- Vessel of a stovetop pressure cooker: 80 kPa, 117 °C, acid food, at least 7 L. A 185 mm basket drops in. 200,000 a year.
- Datum: rim plane and axis; long handle at 0°, angles anticlockwise from above.
- Lid: skirt inside radius 113.5 mm. Six lugs reach in to radius 106.8, tops 3.3 below the rim, centred every 60° from 30°. Each spans 25°, except 137.5–158.5° and 317.5–334°. A stop tab at 158.6–162.4° lies 0 to 3 below the rim. The lid opens by 26° anticlockwise and is pushed up by 2.9 kN.
- Seal: a soft lip presses on the rim near radius 103.
- Lock slide at 0°: nose at radius 108, 4 mm flat, flanks at 33° to the tangent. Opening must push it out 3 mm or more.
- Handle brackets at 0° and 180°: outside radius 103, two 5 mm rivets each, one above the other, 26 apart, centred 53 below the rim.

The pot has to spread heat cheaply and carry the lid on its rim. I press it from 3 mm aluminium 5052 and coat it with non-stick against acid and burnt food. At 270 mm high it holds 8.1 L. The blank is about 2.4 times the pot's diameter, too much for one draw, so it takes three.

The flange is turned out from the wall and trimmed into six lugs of radius 111, which overlap the lid's by 4.2 mm. Most gaps are 27° wide, for 25° lugs. One is 18.5° and admits only the short lug, so the lid fits one way. Another is 30° and gives the stop tab its 26° of travel.

Ears of radius 113 centre the skirt within 0.5 mm. They end 1° before the lid's lugs begin. Beside the narrow gap, a 33° ramp pushes the lock slide out. The inner rim has a 6 mm radius, smooth for the seal's lip.

The model, in FreeCAD:

```python
"""Pot. Z counts from the underside of the base, so the brief's rim plane lies at rim_z; only bracket_z counts from the rim."""

import FreeCAD as App
import Part
from FreeCAD import Vector
from math import cos, hypot, radians, sin

sheet = 3
pot_r, rim_z = 103, 270
base_r, bilge_h = 60, 65
rim_r, rim_bend, pot_lug_r, lug_corner = 106.2, 3, 111, 1.5
ear_r, ear_slope = 113, 3  # an ear on each lug centres the skirt, and falls off over so many degrees
ramp_angle, ramp_play = 33, 0.8  # the ramp pushes the lock slide from half a degree of turn on
lugs = 6
first_lug = 30
lid_lug_arc = 25
twist = 26
gap_play = 1
stop_arc = 4
stop_lug, key_lug, key_arc = 150, 330, 16.5
lug_arcs = {angle: {stop_lug: lid_lug_arc - stop_arc, key_lug: key_arc}.get(angle, lid_lug_arc) for angle in range(first_lug, 360, 360 // lugs)}
lid_r = 116.5
lock_stroke = 5
shoe_flat = 4
shoe_x = ear_r - lock_stroke
bracket_z = -53
rivet_hole = 5.2
rivet_pitch = 26

origin = Vector(0, 0, 0)
z_axis = Vector(0, 0, 1)


def polar(r, angle):
    return Vector(r * cos(radians(angle)), r * sin(radians(angle)), 0)


def prism(points):
    """A prism as high as the pot, over a polygon on the base plane."""
    return Part.Face(Part.makePolygon([*points, points[0]])).extrude(Vector(0, 0, rim_z))


def pot_form(inset):
    """All that lies inside and above the pot's outer skin, moved in by inset."""
    r, flange, far = pot_r - inset, rim_z - sheet + inset, pot_r + 40
    bend = rim_bend + inset
    base_start = Vector(0, 0, inset)
    base_end = Vector(base_r, 0, inset)
    wall_start = Vector(r, 0, bilge_h)
    wall_end = Vector(r, 0, flange - bend)
    bend_middle = Vector(r + bend - bend * cos(radians(45)), 0, flange - bend + bend * sin(radians(45)))
    bend_end = Vector(r + bend, 0, flange)
    bilge = Part.Ellipse(base_end, wall_start, Vector(base_r, 0, bilge_h))
    top = Part.makePolygon([bend_end, Vector(far, 0, flange), Vector(far, 0, rim_z + 30), Vector(0, 0, rim_z + 30), base_start])
    profile = Part.Wire([
        Part.LineSegment(base_start, base_end).toShape(),
        bilge.toShape(0, radians(90)),
        Part.LineSegment(wall_start, wall_end).toShape(),
        Part.Arc(wall_end, bend_middle, bend_end).toShape(),
        *top.Edges,
    ])
    return Part.Face(profile).revolve(origin, z_axis, 360)


ear_end = first_lug - lid_lug_arc / 2 - gap_play
ear = prism([
    origin,
    Vector(2 * ear_r - pot_lug_r, 0, 0),
    polar(2 * ear_r - pot_lug_r, ear_end - 2 * ear_slope),
    polar(pot_lug_r, ear_end),
]).common(Part.makeCylinder(ear_r, rim_z))
flange = Part.makeCylinder(pot_lug_r, rim_z).multiFuse(
    [ear.rotated(origin, z_axis, i * 360 / lugs) for i in range(lugs)]
)

waste = []
for angle, arc in lug_arcs.items():
    start = angle - lid_lug_arc / 2
    if angle == stop_lug:
        gap = start + arc, start + lid_lug_arc + twist
    else:
        gap = start + twist - gap_play, start + arc + twist + gap_play
    waste.append(prism([origin, *(polar(2 * pot_r, edge) for edge in gap)]))

# the ramp that works the lock
ramp = (
    Part.makeBox(8, 22, rim_z, Vector(0, -11, 0))
    .rotated(origin, z_axis, -ramp_angle)
    .translated(Vector(shoe_x, shoe_flat / 2 + ramp_play, 0))
)
waste.append(ramp)

rim = Part.makeCylinder(rim_r, rim_z)
flange = flange.cut([piece.cut(rim) for piece in waste]).removeSplitter()
corners = [
    edge
    for edge in flange.Edges
    if edge.BoundBox.ZLength > rim_z / 2
    and hypot(edge.CenterOfMass.x, edge.CenterOfMass.y) > pot_lug_r - 0.01
]
flange = flange.makeFillet(lug_corner, corners)

rivet_holes = [
    Part.makeCylinder(rivet_hole / 2, 2 * lid_r, Vector(-lid_r, 0, rim_z + bracket_z + z), Vector(1, 0, 0))
    for z in (-rivet_pitch / 2, rivet_pitch / 2)
]

pot = pot_form(0).cut(pot_form(sheet)).common(flange).cut(rivet_holes).removeSplitter()

result = pot
Part.show(result)
```
